- Joins a camera head to the four posts that carry it on a patrol robot.
- Datum: the pan axis; x forward, y left.
- Below: posts of 12 mm diameter with M6 threads, at x = ±34, y = ±56.
- Above: the head's round base, 132 mm across and flat, with four M6 clearance holes on a 112 mm circle, on the x and y axes.
- The head's leads come down the middle and end in a plug 34 mm across, which must be able to pass.
- Foam strips, 110 x 6 mm, stick to the underside along y = ±69.
- A housing of 148 (x) by 156 mm closes just below it; stay inside that outline.
- Load: about 11 kg, and a tilting moment of 15 N m in a hard stop.
- Outdoors. 100 per year.

Posts and base bolts sit on different patterns, so a flat plate has to carry the load between them. I cut it by laser from 5 mm 6061-T6 and countersink it in a jig.

The posts are 65.5 mm from the axis, and the head's base reaches 66. The post screws therefore lie partly under the base, and their heads must be flush: M6 countersunk, 3.7 mm deep in the 5 mm plate. The base bolts pass plain 6.6 mm holes.

A 40 mm centre hole lets the 34 mm plug through. The outline is 144 x 152 mm with 14 mm corners, which stays 2 mm inside the housing's outline and still backs the foam strips.

The weakest section runs through the centre hole and two bolt holes, with 144 - 40 - 13.2 = 90.8 mm left. If it took the full 15 N m, the stress would be 15,000 / (90.8 × 25 / 6) = 40 MPa, far below yield.

The part in CadQuery (millimetres):

```python
"""Head plate."""

import cadquery as cq

PED_X = 74
PED_Y = 78
PED_POSTS = [(a * 34, b * 56) for a in (1, -1) for b in (1, -1)]
HEAD_PLATE_T = 5
BASE_PCD = 112
CLEARANCE = {3: 3.4, 4: 4.5, 5: 5.5, 6: 6.6, 8: 9}

plate = (
    cq.Workplane("XY")
    .box(2 * (PED_X - 2), 2 * (PED_Y - 2), HEAD_PLATE_T, centered=(True, True, False))
    .edges("|Z")
    .fillet(14)
)

# Holes for ISO 10642 screws.
plate = (
    plate.faces(">Z")
    .workplane(origin=(0, 0, HEAD_PLATE_T))
    .pushPoints(PED_POSTS)
    .cskHole(CLEARANCE[6], 2 * 1.12 * 6, 90)
)

plate = (
    plate.faces(">Z")
    .workplane(origin=(0, 0, HEAD_PLATE_T))
    .polarArray(BASE_PCD / 2, 0, 360, 4)
    .hole(CLEARANCE[6])
)

plate = plate.faces(">Z").workplane(origin=(0, 0, HEAD_PLATE_T)).hole(40)

result = plate
```
